This is the floor of a trough along which a small display cart runs, indoors; one is needed a year. Measure from the middle of its top face, x along and y across.

Side boards 19 mm thick stand 180 mm apart against its long edges. Their 4 × 50 screws enter 14 mm below the top at x = ±380, ±760 and ±1,140. A strip 2,180 × 77 × 3 mm with 6 mm corners lies flush in the top, centred at x = 0, with one edge at y = −90. Blocks 38 mm high are held by 4 × 60 screws at x = ±1,135.75, y = ±30. Screws of 3 × 20 enter at (1,032, 5), (1,092, 5), (−1,032, −5), (−1,092, −5) and (1,194, ±63), and one of 3.5 × 16 at (1,136, −66.5). A supply box reaches x = 1,218. Four tyres near y = ±69 press with 30 N each, and the shelf is 2,750 mm long.

The loads are small, so screw grip and flatness decide. Planed pine is cheap, light and easily drilled, and a length of 2,440 mm carries the supply box with 2 mm to spare.

The thickness is 28 mm. The block screws bite 60 − 38 = 22 mm and their pilots go 24 mm deep, which leaves 4 mm of wood below. The side boards' screws enter at mid-thickness, with 14 mm to either face, or 11 mm up to the strip's bed.

After sawing, a router cuts the strip's bed 3 mm deep, with 0.2 mm of play round the strip. The bed runs out through the near edge, where the side board closes it, so only the two inner corners need the 6 mm radius. All screws get pilots: 2.5 mm for the larger ones and 1.8 mm for the 3 mm ones. The edge pilots are 33 mm deep, 2 mm more than their screws enter.

The model, in CadQuery:

```python
"""Plank."""

import cadquery as cq

TRACK_L = 2440
TRAVEL = 1000  # each way from the middle
GAUGE = 180  # between the kerbs
PLANK_T = 28
KERB_T = 19
KERB_SCREWS = [-1140, -760, -380, 380, 760, 1140]
KERB_SCREW_Z = -PLANK_T / 2
WOOD_PILOT = 2.5
KERB_SCREW_L, BLOCK_SCREW_L = 50, 60
STRIP_L, STRIP_W, STRIP_T, STRIP_R = 2180, 77, 3, 6  # the pale insulating strip
STRIP_Y = (STRIP_W - GAUGE) / 2
STRIP_PLAY = 0.2
BLOCK_L = 38
BLOCK_H = 38
BLOCK_PITCH = 60
PAD_L = 25
STRIKER_X = 1000
STRIKER_FACE = 19
STRIKER_HOLES = (32, 92)
STRIKER_BACK = 14
BOX_X = 1194
BOX_PITCH = 126
BOX_SCREW_L = 20
BOX_PILOT = 1.8
CLIP_X = 1136
CLIP_Y = -57
CLIP_SCREW_L = 16
CLIP_REACH = 9.5
CHASSIS_L = 178
WALL = 2.5
END_X = (CHASSIS_L - WALL) / 2
END_POST_D = 8
BLOCK_X = TRAVEL + END_X + END_POST_D / 2 + PAD_L + BLOCK_L / 2
BLOCK_SCREWS = [(way * BLOCK_X, k * BLOCK_PITCH / 2) for way in (-1, 1) for k in (-1, 1)]
BOX_SCREWS = [(BOX_X, k * BOX_PITCH / 2) for k in (-1, 1)]
STRIKER_SCREWS = [(way * (STRIKER_X + x), way * (STRIKER_FACE - STRIKER_BACK)) for way in (-1, 1) for x in STRIKER_HOLES]
CLIP_SCREW = (CLIP_X, CLIP_Y - CLIP_REACH)
KERB_PILOT_L, BLOCK_PILOT_L = KERB_SCREW_L - KERB_T + 2, BLOCK_SCREW_L - BLOCK_H + 2


def rebate_outline():
    """The strip's bed, which runs out through the plank's near edge."""
    return (
        cq.Sketch()
        .push([(0, STRIP_Y - STRIP_R)])
        .rect(STRIP_L + 2 * STRIP_PLAY, STRIP_W + 2 * (STRIP_R + STRIP_PLAY))
        .reset()
        .vertices()
        .fillet(STRIP_R)
    )


plank = (
    cq.Workplane("XY")
    .rect(TRACK_L, GAUGE)
    .extrude(-PLANK_T)
    .faces(">Z")
    .workplane(origin=(0, 0, 0))
    .placeSketch(rebate_outline())
    .cutBlind(-STRIP_T)
)
for side in ("<Y", ">Y"):
    plank = (
        plank.faces(side)
        .workplane(origin=(0, 0, KERB_SCREW_Z))
        .pushPoints([(x, 0) for x in KERB_SCREWS])
        .hole(WOOD_PILOT, KERB_PILOT_L)
    )
plank = (
    plank.faces(">Z")
    .workplane(origin=(0, 0, 0))
    .pushPoints(BLOCK_SCREWS)
    .hole(WOOD_PILOT, BLOCK_PILOT_L)
    .faces(">Z")
    .workplane(origin=(0, 0, 0))
    .pushPoints(BOX_SCREWS + STRIKER_SCREWS)
    .hole(BOX_PILOT, BOX_SCREW_L)
    .faces(">Z")
    .workplane(origin=(0, 0, 0))
    .pushPoints([CLIP_SCREW])
    .hole(WOOD_PILOT, CLIP_SCREW_L)
)

result = plank
```
